Users empty a laboratory bath by hand, through a valve at the rear whose moving part is wanted here: twisted, it opens or shuts the drain and leads the liquid out to the rear, and it must not come out under a full bath. Measured inward from its outer face, the fixed steel body has an M14 x 1.5 thread 11 mm deep, a 10.2 mm bore to 34 mm, then a 6 mm bore whose edge is the seat, a 10 x 2 mm O-ring at 20 mm in a groove of 13.2 mm diameter, and a 2 mm pin pressed across it at 12.5 mm, 5.2 mm off the axis, once the moving part is in. The liquid is water, glycol, alcohol or silicone oil at -40 to 200 °C under about 0.02 bar, travel must end after 4 mm, and 2,500 are made a year.

Glass-filled PPS stands these liquids at 200 °C and can be moulded with thread and grip in one piece. The stem is then turned, because cone and ring need a true, round surface, and the port is drilled.

Screwed home, a 45° cone on the nose closes the edge of the 6 mm bore. Unscrewed, it lets liquid past the nose, into a 3.5 mm cross hole and out through the hollow middle. That bore widens from 4.6 to 7 mm, so the core pulls out.

A 10 mm land squeezes the O-ring to 1.6 mm, by 20%, and keeps the thread dry. At full travel the land still reaches 2 mm past the ring's centre.

The pin lies beside an 8 mm neck. After 4 mm, or 2.7 turns, the neck's shoulder meets the pin, with 5 mm of thread still engaged.

Outside, a 16 mm long grip with three lobes gives the fingers a hold. The liquid runs out through its middle, so on a bath at 200 °C it burns the hand that opens it. The shape does nothing against this, so the rear panel's designer is asked for a warning label, 60 x 30 mm, beside the drain's slot. It tells users to bring the bath to between 5 and 40 °C before they empty it.

CAD program (FreeCAD, mm):

```python
"""Drain spigot, drawn shut. z = 0 is the body's outer face and z points outward, so depths in the body are negative."""

import math

import FreeCAD as App
import Part
from FreeCAD import Vector

DRAIN_D = 22
DRAIN_THREAD = (14, 1.5)
DRAIN_RING = 20
DRAIN_SEAT = 34
DRAIN_WAY = 6
DRAIN_TRAVEL, DRAIN_PIN, DRAIN_PIN_AT = 4, (2, 16), (5.2, -12.5)  # a pin across the spigot's neck stops it


def turned(outline):
    """A solid about z from (diameter, z) corners."""
    points = [Vector(0, 0, outline[0][1])]
    points += [Vector(d / 2, 0, z) for d, z in outline]
    points += [Vector(0, 0, outline[-1][1]), points[0]]
    face = Part.Face(Part.makePolygon(points))
    return face.revolve(Vector(0, 0, 0), Vector(0, 0, 1), 360)


def sleeve(d, bore, length, z=0):
    base = Vector(0, 0, z)
    return Part.makeCylinder(d / 2, length, base).cut(Part.makeCylinder(bore / 2, length, base))


SPIGOT_THREAD_L, SPIGOT_GRIP, SPIGOT_PORT = 9, (1, 16), (3.5, 4.5 - DRAIN_SEAT)  # the port's size and height
SPIGOT_NECK, NECK_Z = (8, 6.5), DRAIN_PIN_AT[1] - DRAIN_PIN[0] / 2 - DRAIN_TRAVEL
LAND_END = -DRAIN_RING - DRAIN_TRAVEL - 2  # the land stays in the O-ring at full travel
SPIGOT_STEM = [(DRAIN_WAY - 2, -DRAIN_SEAT - 1), (DRAIN_WAY + 1.8, 0.9 - DRAIN_SEAT), (8, LAND_END - 1.5), (10, LAND_END), (10, -SPIGOT_THREAD_L)]


def grip_wing(length, width, x):
    """A drafted wing along +x with a round outer end; its inner end is buried in the grip."""
    z, height = SPIGOT_GRIP
    r = width / 2
    r_top = r - height * math.tan(math.radians(2))
    inner, outer = x - length / 2 + r, x + length / 2 - r
    section = Part.Face(Part.makePolygon([
        Vector(inner, -r, z),
        Vector(inner, r, z),
        Vector(inner, r_top, z + height),
        Vector(inner, -r_top, z + height),
        Vector(inner, -r, z),
    ]))
    web = section.extrude(Vector(outer - inner, 0, 0))
    end = Part.makeCone(r, r_top, height, Vector(outer, 0, z), Vector(0, 0, 1), 180)
    end.rotate(Vector(outer, 0, z), Vector(0, 0, 1), -90)
    return web.fuse(end).removeSplitter()


def spigot_blank(taper=0):
    """The stem's cone shuts the body's seat; it is moulded with a taper of stock, and turned true."""
    stem = turned([*[(d + taper * (z + 50), z) for d, z in SPIGOT_STEM], (DRAIN_THREAD[0], -SPIGOT_THREAD_L), (DRAIN_THREAD[0], SPIGOT_GRIP[0])])
    z, height = SPIGOT_GRIP
    grip = Part.makeCone(14.5 / 2, 14.5 / 2 - height * math.tan(math.radians(2)), height, Vector(0, 0, z))
    wings = []
    for angle in (0, 120, 240):
        wing = grip_wing(10, 5.5, 5.5)
        wing.rotate(Vector(0, 0, 0), Vector(0, 0, 1), angle)
        wings.append(wing)
    blank = stem.multiFuse([grip] + wings).removeSplitter()
    return blank.cut(turned([(4.6, SPIGOT_PORT[1] - 2.5), (7, sum(SPIGOT_GRIP))]))


part = spigot_blank()
part = part.cut(sleeve(DRAIN_D, *SPIGOT_NECK, NECK_Z))
part = part.cut(Part.makeCylinder(SPIGOT_PORT[0] / 2, 12, Vector(-6, 0, SPIGOT_PORT[1]), Vector(1, 0, 0)))

result = part.removeSplitter()
Part.show(result)
```
